The hose of a suction pool cleaner pushes on to this rotating pipe end, which the steering gear turns in steps.

Datum: the inner end, z toward the hose.
- Hose cuff for a 32 mm pipe, beyond z = 45.
- Axial location between two bearing rings, 41 mm outside and 32.4 mm inside, whose faces lie at z = 34.5 and 37.4. Pull on the hose: 100 N.
- Passes a 32.4 mm neck below the rings and a 32.6 mm hole above them.
- Inner end turns in a 24.9 mm bore up to z = 4.5.
- A driving gear sits at z = 4.6 to 14.5, with twelve grooves 2.8 mm wide reaching 13.9 mm radius. It gives 0.6 N m and must not be pushed or pulled along the axis.
- Carries 4.5 m³/h with 3 mm grit.
- The gears round it need a trickle of clean pool water, drawn in past the rings.
- Chlorine and sun; 30,000 a year.

Three jobs lie along one axis: hose joint, thrust bearing and drive. Acetal does them in one moulding, because it slides well when wet. The tool parts at the flange, and the bore's core draws toward the hose.

The flange is 41 mm across and 2.5 mm thick, which leaves 0.4 mm of end play between the rings. A pull of 100 N shears it over π × 32 × 2.5 = 251 mm², only 0.4 MPa. Eight grooves in its lower face, 3 mm wide and 0.6 mm deep, let the clean water past.

Above, the outside tapers from 32 to 31.2 mm so that the cuff pushes on and grips. Below, it narrows to 24.4 mm for the inner bearing. The 21 mm bore there is the narrowest point, and the water runs at 3.6 m/s.

Twelve splines, 2.6 mm wide at the cone and drafted to 2.3 mm at their tapered leads, slide in the gear's grooves. They pass on the torque but leave the gear where its own bearing holds it.

The model, in CadQuery:

```python
"""Spigot. Its inner end is z = 0. Places called u, such as NECK_TOP, are measured along the cleaner's body, where that end lies at u = SPIGOT_FROM."""

import math
import cadquery as cq

DRAFT = 0.75
PLAY = 0.2
NECK_TOP = 618.5
RING_D = 41
RING_T = 1.5
SPIGOT_FLANGE_T = 2.5
FLUSH_GROOVES, FLUSH_W, FLUSH_DEPTH = 8, 3, 0.6
SPIGOT_TO, SPIGOT_D, SPIGOT_TIP_D = 662, 32, 31.2  # a slow taper for the push-on cuff of a 32 mm (1 1/4 in) pool hose
SPIGOT_FROM, SPIGOT_END_D, SPIGOT_BORE, SPIGOT_WALL, SPIGOT_CONE = 585.5, 24.4, 21, 2.8, (606, 612)
SPLINES, SPLINE_W, SPLINE_R, SPLINE_FROM, SPLINE_LEAD = 12, 2.6, 13.7, 591, 2
FLANGE_U = NECK_TOP + RING_T + PLAY / 2


def slope(length, angle=DRAFT):
    return length * math.tan(math.radians(angle))


def spigot_end(u):
    """The radius of the spigot's lower end at u."""
    return SPIGOT_END_D / 2 + slope(u - SPIGOT_FROM, 0.55)


def make_spigot():
    z = lambda u: u - SPIGOT_FROM
    r, flange, length, (low, high) = SPIGOT_D / 2, z(FLANGE_U), z(SPIGOT_TO), map(z, SPIGOT_CONE)
    wide, spline = r - SPIGOT_WALL - 0.2, z(SPLINE_FROM)

    # each spline narrows towards the inner end, then runs out in a short lead
    rib_x, rib_from, rib_to = SPLINE_R - 1, spline + SPLINE_LEAD, (low + high) / 2
    inset = slope(rib_to - rib_from, 0.55)
    rib = (
        cq.Workplane("XY", origin=(rib_x, 0, rib_from))
        .rect(2 - 2 * inset, SPLINE_W - 2 * inset)
        .workplane(offset=rib_to - rib_from)
        .rect(2, SPLINE_W)
        .loft()
    )
    lead = (
        cq.Workplane("XY", origin=(SPIGOT_END_D / 2, 0, spline))
        .rect(0.8, 0.6)
        .workplane(offset=SPLINE_LEAD)
        .center(rib_x - SPIGOT_END_D / 2, 0)
        .rect(2 - 2 * inset, SPLINE_W - 2 * inset)
        .loft()
    )
    rib = rib.union(lead)

    part = (
        cq.Workplane("XZ")
        .polyline([(SPIGOT_BORE / 2, 0), (SPIGOT_END_D / 2 - 0.6, 0), (SPIGOT_END_D / 2, 0.6), (spigot_end(SPIGOT_CONE[0]), low), (r - 0.1, high),
                   (r, flange), (RING_D / 2, flange), (RING_D / 2, flange + SPIGOT_FLANGE_T), (r, flange + SPIGOT_FLANGE_T),
                   (SPIGOT_TIP_D / 2, length - 0.8), (SPIGOT_TIP_D / 2 - 0.6, length), (wide + slope(length - high, 0.55), length),
                   (wide, high + 1), (SPIGOT_BORE / 2 + slope(low, 0.55), low + 1)])
        .close()
        .revolve(360, (0, 0), (0, 1))
    )
    for i in range(SPLINES):
        part = part.union(rib.rotate((0, 0, 0), (0, 0, 1), i * 360 / SPLINES))

    # grooves under the flange let clean water in to the gears, which keeps grit from them
    grooves = (
        cq.Workplane("XY", origin=(0, 0, flange))
        .polarArray(RING_D / 2, 180 / FLUSH_GROOVES, 360, FLUSH_GROOVES)
        .rect(RING_D / 2, FLUSH_W)
        .extrude(FLUSH_DEPTH)
        .cut(cq.Workplane("XY", origin=(0, 0, flange)).circle(r).extrude(FLUSH_DEPTH))
    )
    return part.cut(grooves)


result = make_spigot()
```
